We need the cross member behind the battery floor of a tracked lift platform's chassis.

Measure from the machine's middle and from the chassis' bottom line, below which the member may not hang. The side walls' inner faces are 479 mm from the middle. From behind, two 40 mm square ties arrive 210 mm each side of the middle, centred 20 mm above the bottom line. In front, the 3 mm steel floor plate, 878 mm wide, meets the beam with its underside at 20 mm.

When the lift starts under full load, each tie pulls rearward with about 17 kN. The underside sees mud and stones. 200 a year.

Could the beam carry the ties' pull to the side walls by bending? That would be 17 kN x 269 mm = 4.6 kN m, some 700 MPa even in a 40 mm tube with a 5 mm wall. It can't, so its work is to pass the pull into the floor plate, which lies at the same height and is stiff in its own plane.

A 40 x 40 tube can do that, if its wall is thick enough. It is as high as the ties, so their upper and lower walls meet its own. The floor plate is welded along the middle of its front wall. Spread evenly, 34 kN over 878 mm is 39 N/mm. The tube's corners turn with the wall, so this would bend a 3 mm wall to about 160 MPa. But such a tube is slender and hands over most of each pull within some 100 mm of the tie. Reckoned as a beam on a springy bed, it would peak there at about 87 N/mm and 370 MPa, and even S355 yields at 355.

So the tube is 40 x 40 x 5, in S355. Being stiffer, its wall takes a peak of about 120 N/mm, but at only 175 MPa.

It is sawn square to 958 mm and welded between the walls. It needs no holes.

CAD program (build123d, mm):

```python
"""Bay beam. Drawn along z from the left wall's inner face, with x forward and y up
from the tube's axis, which lies 20 mm above the chassis' bottom line."""

from build123d import *

BAY_TUBE = (40, 40, 5)  # a 3 mm front wall would yield close to the ties
CHASSIS_X = 485
WALL_T = 6
WALL_X = CHASSIS_X - WALL_T
CUT = Mode.SUBTRACT


def box_section(width, height, wall):
    with BuildSketch() as sketch:
        RectangleRounded(width, height, 1.5 * wall)
        RectangleRounded(width - 2 * wall, height - 2 * wall, wall / 2, mode=CUT)
    return sketch.sketch


section = BAY_TUBE
length = 2 * WALL_X

with BuildPart() as tube:
    extrude(box_section(*section), amount=length)

result = tube.part
```
